We need the piece that holds the inner end of a drone's arm between the two hub plates. The plates are 20 mm apart and the arm's axis runs midway between them.

Take the line across the arm through the two hub bolts as datum. The bolts are M3, 21 mm apart, one each side of the arm. They come from above into standoffs 4.2 mm across that rise 6 mm from the lower plate. The arm is a 14 mm tube with a 12 mm bore. It ends 5 mm inboard of the datum and has a 3.1 mm hole in its top exactly on it. An M3x6 screw comes down there through the 1.5 mm upper plate.

A second clamp sits 40 mm outboard, so this one takes about 250 N up or down. Motor leads with an 11.6 mm wide plug pass out through the tube's end. A grommet begins 6.5 mm inboard of the datum. 720 a year.

The seat must grip the tube, stop it at the right depth and leave its bore open. I mill it from 6061 as a plain block, 28 x 20 mm in section and 10 mm long. Its full height fills the gap, so the hub plates themselves can squeeze it.

A 14.05 mm bore runs 9 mm deep from the outboard face and ends at a 1 mm shoulder. The shoulder's 12 mm hole matches the tube's own bore, so the plug meets no step. A 0.4 mm chamfer leads the tube in.

One side is slit by 1 mm from the bore outward, and the bolt on that side draws it shut on the tube. The 4.4 mm bolt holes drop over the standoffs and leave about 1.3 mm of wall beside the bore.

Above the tube 3 mm of metal remains, enough to thread for the M3 screw. That screw stands in the tube's hole, so the arm can neither turn nor pull out if the grip loosens.

CAD program (build123d, mm):

```python
"""Root seat."""

from build123d import *

M3 = 3
LEAD_IN = 0.4
ARM_D, ARM_WALL = 14, 1
ARM_BORE, ARM_INSIDE = 14.05, ARM_D - 2 * ARM_WALL
ARM_ROOT = 45
SLIT = 1
SEAT_AT = 50
CLAMP_W = 28
CLAMP_T = 8
CLAMP_BOLT_PITCH = 21
CLAMP_HOLE = 4.4
SEAT_STOP, SEAT_BACK = SEAT_AT - ARM_ROOT, SEAT_AT - ARM_ROOT + 1
HUB_GAP = 20
ABOVE = (Align.CENTER, Align.CENTER, Align.MIN)


def clamp_section():
    with BuildSketch() as section:
        RectangleRounded(CLAMP_W, HUB_GAP, 0.5)
    return section.sketch


back = SEAT_BACK
stop = SEAT_STOP

mouth = Plane.YZ.offset(CLAMP_T / 2)
with BuildPart() as block:
    with BuildSketch(mouth):
        add(clamp_section())
        Circle(ARM_INSIDE / 2, mode=Mode.SUBTRACT)
    extrude(amount=-CLAMP_T / 2 - back)
    with Locations(mouth):
        CounterSinkHole(ARM_BORE / 2, ARM_BORE / 2 + LEAD_IN, CLAMP_T / 2 + (stop or back), 90)
    with GridLocations(0, CLAMP_BOLT_PITCH, 1, 2):
        Hole(CLAMP_HOLE / 2)
    Box(2 * CLAMP_T, CLAMP_W, SLIT, align=(Align.CENTER, Align.MIN, Align.CENTER), mode=Mode.SUBTRACT)
    if stop:
        Cylinder(M3 / 2, HUB_GAP, align=ABOVE, mode=Mode.SUBTRACT)

result = block.part
```
